We need the housing that carries a model boat's propeller shaft through the bottom of the hull, sloping down aft at 12°.

A flanged bush presses into each end. Their seats are 8 mm long and knurled to 6.06 mm, and the inner faces of the flanges must end up 143 mm apart. The shaft between them is 3.92 mm and turns at 13,000 rpm. The housing is glued through a keel slot 7.2 mm wide and through two plastic supports bored 7.2 mm.

Grease fills the space round the shaft and keeps the water out. It arrives from above, out of a chamber in the forward support that is centred 39 mm from the forward bush's flange and 9 mm long. The aft bush passes on up to 15 N of forward thrust. The aft end stays in fresh water. Quantity: 50 a year.

Standard 304 stainless tube, 7 mm outside and 6 mm inside, does the job almost as bought. It resists the water, fits the 7.2 mm openings with 0.1 mm all round for glue, and takes the bushes in its own bore. Only the ends are turned, to a length of 143 mm, so that each flange stops square on an end.

A 0.2 mm chamfer inside both mouths leads the bushes in. It is kept small because the wall is only 0.5 mm and the flange still needs a face to stop on.

One 2.5 mm hole goes through the upper wall only, 39 mm from the forward end, in the middle of the chamber. The lower wall stays whole, so grease can't leave there. Round the shaft there is a gap of 1 mm, which holds about 2 cm³ of grease between the bushes.

Thrust of 15 N on the 6.3 mm² of end face outside the chamfer is 2.4 MPa, nothing for steel.

CAD program (CadQuery, mm):

```python
"""Stern tube. z runs aft along it from its forward end, y points up. Names in _AT are distances aft of the motor's face."""

import cadquery as cq

HUB_L = 8
MOTOR_HUB_AT = 5.5
SLEEVE_L = 24.4
SLEEVE_FLOAT = 0.3
SLEEVE_AT = MOTOR_HUB_AT + HUB_L + SLEEVE_FLOAT
SHAFT_HUB_AT = SLEEVE_AT + SLEEVE_L + SLEEVE_FLOAT + HUB_L  # its aft face
THRUST_T = 0.8
END_PLAY = 0.2
TUBE_D, TUBE_BORE, TUBE_MOUTH = 7, 6, 0.2  # outside, bore, chamfer inside both mouths
BUSH_FLANGE = 1.5
STERN_TUBE_AT, STERN_TUBE_L = SHAFT_HUB_AT + THRUST_T + END_PLAY + BUSH_FLANGE, 143
GREASE_AT, GREASE_HOLE_D = 88, 2.5  # the tube is packed with waterproof grease, which seals it and feeds both bushes; a syringe tops it up here


def bushed_tube(length):
    return (
        cq.Workplane("XY")
        .circle(TUBE_D / 2)
        .circle(TUBE_BORE / 2)
        .extrude(length)
        .edges("%CIRCLE")
        .edges(cq.selectors.RadiusNthSelector(0))
        .chamfer(TUBE_MOUTH)
    )


grease_hole = (
    cq.Workplane("XZ", origin=(0, 0, GREASE_AT - STERN_TUBE_AT))
    .circle(GREASE_HOLE_D / 2)
    .extrude(-TUBE_D)  # upwards, through the top wall only
)
tube = bushed_tube(STERN_TUBE_L).cut(grease_hole)

result = tube
```
